This part closes the hub of a quadcopter from below. Four arms lie on it at 45° to the x and y axes, and it clamps their roots against a plate above. Datum: hub centre.

- Arm roots are 17 mm wide at the outer bolts and widen inward until they meet.
- Outer M3 bolts at (±33.6, ±33.6), each with a nut underneath whose flange is 8 mm across; clamping force 1.3 kN.
- Inner M3 screws at (±13.5, ±30), entered from below, heads 5.7 mm across.
- M3 board screws on squares of 30.5 and 20 mm about the centre, and at (±16, 0).
- Each arm brings a bending moment of 2.7 N m from its motor.
- Arms and plates are sized for sheet with at least 55 GPa and 500 MPa in bending.
- Live boards with bare joints run close by on the bench.
- Keep it light; 2,000 a year.

The plate has to spread clamping force and tie four roots together. Phenolic laminate would insulate, but with about 8 GPa and 130 MPa in bending it falls far short of the sheet the frame is sized for. I rout the plate from 2 mm carbon-epoxy with 0/90 plies, bought to at least 55 GPa and 500 MPa along its fibres. The plate's x and y axes must lie at 45° to the sheet's fibres, so that these run along the arms; routed square to the sheet, it would have only about 15 GPa there. Carbon conducts, so on the bench an insulating sheet must lie between the plate and any bare joint before the boards are powered.

Material is needed only under the roots, so the outline is an X about 85 mm across. Curved waists of 59 mm radius at front and rear and 30.5 mm at the sides run between its lobes. Each lobe ends 52.5 mm from the centre, 5 mm past the bolt, so the 8 mm flange sits fully on the sheet. The pressure there is 1,300 N / 42 mm² = 31 MPa.

All screw holes are 3.2 mm. The four for the inner screws have a 0.3 mm lead-in on the face where the screws enter; the bolt holes have none, to keep the nuts' seats whole. A slot of 8.5 x 32 mm opens the middle.

CAD program (build123d, mm):

```python
"""Bottom plate. Fitted with its chamfered face down, where the root screws enter."""

from math import cos, radians
from build123d import *

PLATE_T = 2
M3_HOLE = 3.2
LEAD_IN = 0.3  # chamfer of a screw hole; none where a nut seats
ARM_ANGLE = 45
BOLT_R = 47.5  # outer arm bolt, along the arm
CENTRE_POST = (13.5, 30)
STACK_LARGE = 30.5  # flight controller and video transmitter pattern 30.5 x 30.5, M3
STACK_SMALL = 20  # board pattern 20 x 20, M3
SIDE_HOLE_X = 16
END_WAIST_R = 59  # curve between the two front or the two rear arms
SIDE_WAIST_R = 30.5  # curve between a front and a rear arm
LOBE_END = 52.5  # along the arm
LOBE_R = 1
SLOT_L = 32
BOTTOM_SLOT_W = 8.5
SLOT_R = 2
SHANK_HALF = 6.5
SHOULDER_HALF = 8  # the shank is wider on its outer side near the root
UP = (Align.CENTER, Align.CENTER, Align.MIN)
C45 = cos(radians(ARM_ANGLE))


def on_arm(along, across=0.0):
    """A point of the arm that lies between +x and +y, in the frame's x and y."""
    return ((along - across) * C45, (along + across) * C45)


def both_sides(x, y):
    return [(x, y), (-x, y)]


def four_corners(x, y):
    return [(x, y), (-x, y), (-x, -y), (x, -y)]


def square(side, y=0.0):
    return [(a, b + y) for a, b in four_corners(side / 2, side / 2)]


BOLTS = four_corners(*on_arm(BOLT_R))
CENTRE_POSTS = four_corners(*CENTRE_POST)
STACK_HOLES = square(STACK_LARGE) + square(STACK_SMALL) + both_sides(SIDE_HOLE_X, 0)
END_WAIST_Y = (END_WAIST_R + SHANK_HALF) / C45  # centres of the waist curves


def rounded(corners):
    """A face from corners (x, y, radius)."""
    with BuildSketch() as face:
        with BuildLine():
            FilletPolyline([c[:2] for c in corners], radius=[c[2] for c in corners], close=True)
        make_face()
    return face.sketch


def screw_holes(points, thickness):
    """M3 clearance holes with a lead-in, down from the top face of the piece being built."""
    with BuildPart() as holes:
        with Locations(*points):
            Cylinder(M3_HOLE / 2, thickness, align=UP)
            with Locations((0, 0, thickness - LEAD_IN)):
                Cone(M3_HOLE / 2, M3_HOLE / 2 + LEAD_IN, LEAD_IN, align=UP)
    return holes.part


def cross_sketch():
    """The X with curved waists and four square-ended lobes."""
    crotch, far = SHOULDER_HALF / C45, 2 * LOBE_END
    flanks = [(crotch, 0, SIDE_WAIST_R), (crotch + far, -far, 0), (crotch + far, far, 0)]
    with BuildSketch() as cross:
        Rectangle(2 * LOBE_END, 2 * LOBE_END, rotation=ARM_ANGLE)
        with Locations((0, END_WAIST_Y), (0, -END_WAIST_Y)):
            Circle(END_WAIST_R, mode=Mode.SUBTRACT)
        for side in (1, -1):
            add(rounded([(side * x, y, r) for x, y, r in flanks]), mode=Mode.SUBTRACT)
        fillet([v for v in cross.vertices() if Vector(v).length > LOBE_END], LOBE_R)
    return cross.sketch


with BuildPart() as plate:
    with BuildSketch():
        add(cross_sketch())
        RectangleRounded(BOTTOM_SLOT_W, SLOT_L, SLOT_R, mode=Mode.SUBTRACT)
    extrude(amount=PLATE_T)
    with Locations(*STACK_HOLES, *BOLTS):
        Hole(M3_HOLE / 2)
    add(screw_holes(CENTRE_POSTS, PLATE_T), mode=Mode.SUBTRACT)

result = plate.part
```
